A robot's head turns through a slip clutch, so that a child who twists it does no harm. The belt pulley is pinched between two friction linings on a steel shaft. Behind each lining goes one of these parts: it backs the lining, turns with the shaft and slides along it.

- Shaft: 30 mm across, with two flats 27 mm apart.
- Linings: 30 mm bore, 42 mm outside, pressed with 150 N by a wave spring.
- The clutch slips at 1.6 N m, shared by the two linings.
- Axial room: 1.5 mm for each part.
- The lining must see a flat, clean face that stays the same for years, dry and without care.

Quantity: two per robot, 2,000 a year.

If a backing plate could turn on the shaft, slip might start behind the lining, at a torque nobody chose. So the hole follows the shaft: 30.3 mm round, with flats 27.3 mm apart. The 0.3 mm of play lets the plate slide and follow the spring as the linings wear.

Each plate carries half the torque, 0.8 N m. The flats bear near their ends, about 6.5 mm off centre, with 0.8 / (2 x 0.0065) = 62 N each. An edge 1 mm thick takes that, so 1 mm is enough and fits the room. The outside is 42 mm, which backs the whole lining.

I laser-cut it from stainless 304 sheet. The rolled face is already flat and smooth, and it needs no plating that could rub off and change the friction. Tumbling takes off the burr, which would otherwise score the lining.

The part in FreeCAD (millimetres):

```python
"""Pressure washer."""

import FreeCAD as App
import Part
from FreeCAD import Vector

PAN_BEARING = (30, 42, 7)
PAN_FLATS = 27
KEYED_T = 1
KEYED_PLAY = 0.3

PAN_CLUTCH_D = 42
shaft = PAN_BEARING[0]
width = PAN_FLATS
d = PAN_CLUTCH_D

plate = Part.makeCylinder(d / 2, KEYED_T)

bore_d = shaft + KEYED_PLAY
bore_width = width + KEYED_PLAY
bore = Part.makeCylinder(bore_d / 2, KEYED_T)
bore = bore.common(Part.makeBox(bore_width, 2 * bore_d, KEYED_T, Vector(-bore_width / 2, -bore_d, 0)))

result = plate.cut(bore)
Part.show(result)
```
